Design the piece that fixes one arm of a six-armed spraying drone between the two plates of its hub. The arm is a 30 mm tube with a 9.5 mm cable harness inside; its axis lies midway between the plates, whose facing sides are 40 mm apart. From the hub's centre, each plate has M3 clearance holes at 180 and 218 mm, 15 mm to either side of the arm's axis. The lower plate also has 3.1 mm dowel holes, seen from above and looking outward, at 210 mm on the left and 188 mm on the right, again 15 mm off the axis. A rotor 702 mm out pulls up with as much as 117 N. The tube must not turn or pull out, and the arm must come back to the same place after a repair. Pesticide and water get in. Yearly need: 2,400.

At the root's middle, 199 mm from the centre, the rotor's pull makes 117 × 0.503 = 59 N m. Over the 40 mm between the plates that is 1.5 kN along each, or about 370 N for each of four M3 screws.

The section is the same from end to end, so 6061-T6 is extruded to it and sawn into 50 mm lengths. Once machined, these are anodised against the pesticide and water. A ring round the tube carries two flanges, 38 mm wide and 5 mm thick at the screws. These are tapped M3, so no loose nuts are needed inside the hub.

The bore is 30.2 mm, which leaves a 0.1 mm gap for epoxy, and runs 47 mm deep to a shoulder that sets the tube's position. The shoulder's 28.2 mm opening passes the harness. A 6.1 mm cross hole takes a bolt on a sleeve, which backs up the glue without crushing the tube. Two 3 mm dowel holes in the lower flange locate the arm.

The model, in CadQuery:

```python
"""Arm root. The origin is on the arm's axis at the root's middle, 199 mm from the hub's centre; x points outward along the arm, and z up."""

import cadquery as cq

SOCKET_D, SOCKET_OUT, SHOULDER_D = 30.2, 33.5, 28.2  # takes standard 30 mm tube, which stops on the shoulder and is bonded with epoxy
CRUSH_HOLE = 6.1
DOWEL_D = 3
BREAK = 0.5  # lead-in chamfers and broken edges
HUB_H = 40
ROOT_L = 50
ROOT_SHOULDER = 3
ROOT_FLANGE = 5
ROOT_QUARTER = [(SOCKET_OUT / 2, 6), (10.5, HUB_H / 2 - ROOT_FLANGE), (19, HUB_H / 2 - ROOT_FLANGE), (19, HUB_H / 2), (10, HUB_H / 2), (7, 17.5)]  # from the bolt's flat up
ROOT_HOLES, ROOT_DOWELS = [(x, y) for x in (19, -19) for y in (15, -15)], [(11, 15), (-11, -15)]


def arm_section(points):
    """The section of a round piece that lies along the arm: (radius, distance) about x."""
    return cq.Workplane("XY").polyline([(x, r) for r, x in points]).close()


def root_outline():
    half = [(y, -z) for y, z in reversed(ROOT_QUARTER)] + ROOT_QUARTER
    return half + [(-y, z) for y, z in reversed(half)]


root = cq.Workplane("YZ").polyline(root_outline()).close().extrude(ROOT_L / 2, both=True)

r, step, end = SOCKET_D / 2, SHOULDER_D / 2, ROOT_L / 2
seat = [(step, -end), (step, ROOT_SHOULDER - end), (r, ROOT_SHOULDER - end), (r, end - BREAK), (r + BREAK, end)]
root = root.cut(arm_section([(0, -end), *seat, (0, end)]).revolve(360, (0, 0, 0), (1, 0, 0)))

root = root.cut(cq.Workplane("XZ").circle(CRUSH_HOLE / 2).extrude(HUB_H, both=True))

for up in (1, -1):
    flange = cq.Workplane("XY", origin=(0, 0, up * HUB_H / 2))
    root = root.cut(flange.pushPoints(ROOT_HOLES).circle(3 / 2).extrude(-up * ROOT_FLANGE))

bottom = cq.Workplane("XY", origin=(0, 0, -HUB_H / 2))
root = root.cut(bottom.pushPoints(ROOT_DOWELS).circle(DOWEL_D / 2).extrude(ROOT_FLANGE))

result = root
```
